In a wafer prealigner an LED shines up past the wafer's edge into a camera. We need the holder that sets the condenser lens over the LED. Heights are from the underside of the 10 mm aluminium deck, on the optical axis.

- The deck has a 20 mm through hole on the axis. Two M3 threads, 6.5 deep, open downward on a 26 circle, at 30 and 210 degrees.
- The LED's board, 1.6 thick, has matching holes. Its upper face lies at -5 and the LED's window at -3.1.
- The condenser is 18 across and 9 thick at its crown. Its flat face points down and must lie at +6, to image the LED on a stop at +74. Keep the middle 13 of that face clear.
- Above the deck there is a recess 20.5 across, up to +15.3. A glass window starts at +15.5.
- A belt runs below; its dust must not rise through the hole.
- Yearly quantity: 300.

The lens height and its centring on the LED decide this part, so it is one turned piece of aluminium 6061-T6 with a flange that stops against the deck's underside.

The flange is 5 thick, which puts the LED's board at the ordered height. Two M3 x 12 screws pass through board and flange and reach 5.4 into the deck, so one pair holds both. At 32 across, the flange leaves 1.3 of metal outside the screw holes.

The barrel is 19.97 across in the 20 hole. That centres it, and together with the flange and the bonded lens it closes the way up for belt dust.

The lens drops in from above onto a ledge 11 above the flange's lower face, which is +6 from the deck. The 17 bore leaves it a rim 0.5 wide to rest on and clears the 13 of light. The pocket is 18.1 across, with 0.05 all round for adhesive. The barrel ends at +15, level with the lens's crown and 0.5 below the window.

CAD program (OpenSCAD, mm):

```openscad
// Lamp barrel. Origin: the optical axis, on the flange's lower face, 5 below the deck's underside.
// Names that end in _z are heights from a level housing_h below the deck's underside.

$fn = 96;

clear_d = 3.4;  // M3
slip = 0.03;  // play of the barrel in the deck's hole
edge = 0.3;  // broken edges
housing_h = 24;
bond = 0.1;
lamp_d = 20;
lamp_bore = 17;
lamp_flange_d = 32;
lamp_flange_t = 5;
lamp_h = 20;
lamp_screws = 26;
lamp_screw_angle = 30;
lamp_z = housing_h - lamp_flange_t;
led_z = lamp_z + 1.9;  // the window of the PLCC-2 LED, 2.4 across
condenser_d = 18;
condenser_t = 9;
condenser_f = 12;
condenser_index = 1.52;
lens_t = 4;
lens_z = 92.5;
stop_t = 3;
stop_z = lens_z + lens_t + stop_t / 2;
glass_path = condenser_t / condenser_index;
throw = stop_z - led_z - condenser_t + glass_path;
condenser_z = round(10 * (led_z + (throw - sqrt(pow(throw, 2) - 4 * throw * condenser_f)) / 2 - glass_path)) / 10;
eps = 0.01;

module circle_of(pcd, count, start = 0) {
    for (k = [0 : count - 1])
        rotate(start + k * 360 / count)
            translate([pcd / 2, 0, 0])
                children();
}

// Revolves a closed profile of [diameter, z] about z.
module turned(profile) {
    rotate_extrude()
        polygon([for (p = profile) [p[0] / 2, p[1]]]);
}

seat = condenser_z - lamp_z;
outside = lamp_d - slip;

difference() {
    turned([
        [lamp_bore, 0],
        [lamp_flange_d, 0],
        [lamp_flange_d, lamp_flange_t],
        [outside, lamp_flange_t],
        [outside, lamp_h - edge],
        [outside - 2 * edge, lamp_h],
        [condenser_d + bond, lamp_h],
        [condenser_d + bond, seat],
        [lamp_bore, seat]
    ]);
    circle_of(lamp_screws, 2, lamp_screw_angle)
        translate([0, 0, -eps])
            cylinder(d = clear_d, h = lamp_flange_t + 2 * eps);
}
```
